Design the adjusting screw that throttles trapped air at one end of an air cylinder. Heights are from the rim of the hole it closes.

- The hole is 2 mm across.
- Above it, a fixed housing has a smooth 4.5 mm bore from 2.4 to 7.3, then an M4 thread to 10.3. The bore flares below 2.4, and the screw is fitted from that side.
- An M4 lock nut, 2 mm thick, sits on top of the housing.
- An O-ring 2.8x1 must seal in the smooth bore at every setting.
- From shut to fully open should take 3 to 6 turns, set by screwdriver.
- It must not come out under 3 MPa, even with the nut loose.
- Quantity: 6,000 a year.

Shut to open in a few turns of M4, 0.7 mm each, means about 2 mm of lift. The cone grows from 1.2 to 2.8 mm over 4 mm, so it closes the 2 mm hole with its point 2 mm inside. Each turn opens the gap by about 0.14 mm a side.

A 4.4 mm collar above the cone is larger than the thread it would have to pass, so it is the safety stop. Its top stands at 5.0 when shut and meets the housing at 7.3: 2.3 mm, or 3.3 turns. The O-ring sits in the collar's middle in a 2.9 mm groove, squeezed 20%. A second 2.9 mm groove gives the thread its run-out.

At 16.5 mm long, the screw stands 2.2 mm above the lock nut when shut, which keeps its 1.2 mm slot in reach. It is turned from 11SMnPb30, slotted and zinc plated.

CAD program (CadQuery, mm):

```python
"""Cushion needle. z runs up from its point, which is 2 mm below the rim of the hole when shut."""

import cadquery as cq

BODY_D = 58
EDGE, SEAM = 0.5, 0.2  # chamfers: the slotted end, and the collar's lower edge
NEEDLE_D = 4
NEEDLE_L = 16.5
POINT_D, CONE_D, CONE_L, COLLAR_D, COLLAR_L = 1.2, 2.8, 4, 4.4, 3
NEEDLE_GROOVE_D, NEEDLE_GROOVE_W = 2.9, 1.3  # for the valve seal, and as thread relief
SLOT_W, SLOT_DEPTH = 0.6, 1.2  # for a screwdriver
NEEDLE_POINT = [(POINT_D / 2, 0), (CONE_D / 2, CONE_L), (COLLAR_D / 2 - SEAM, CONE_L), (COLLAR_D / 2, CONE_L + SEAM), (COLLAR_D / 2, CONE_L + COLLAR_L)]
NEEDLE_STEM = [(NEEDLE_D / 2 - EDGE, NEEDLE_L), (NEEDLE_D / 2, NEEDLE_L - EDGE), (NEEDLE_D / 2, CONE_L + COLLAR_L)]
NEEDLE_GROOVES = [(NEEDLE_GROOVE_D, CONE_L + (COLLAR_L - NEEDLE_GROOVE_W) / 2, NEEDLE_GROOVE_W), (NEEDLE_GROOVE_D, CONE_L + COLLAR_L, NEEDLE_GROOVE_W)]


def groove(d, start, width):
    """The ring that an outside groove takes out of the needle."""
    return cq.Workplane("XY", origin=(0, 0, start)).circle(BODY_D / 2).circle(d / 2).extrude(width)


needle = (
    cq.Workplane("XZ")
    .polyline([(0, 0), *NEEDLE_POINT, *reversed(NEEDLE_STEM), (0, NEEDLE_L)])
    .close()
    .revolve(360, (0, 0, 0), (0, 1, 0))
)
for each in NEEDLE_GROOVES:
    needle = needle.cut(groove(*each))

slot = cq.Workplane("XY", origin=(0, 0, NEEDLE_L)).rect(SLOT_W, 2 * NEEDLE_D).extrude(-SLOT_DEPTH)

result = needle.cut(slot)
```
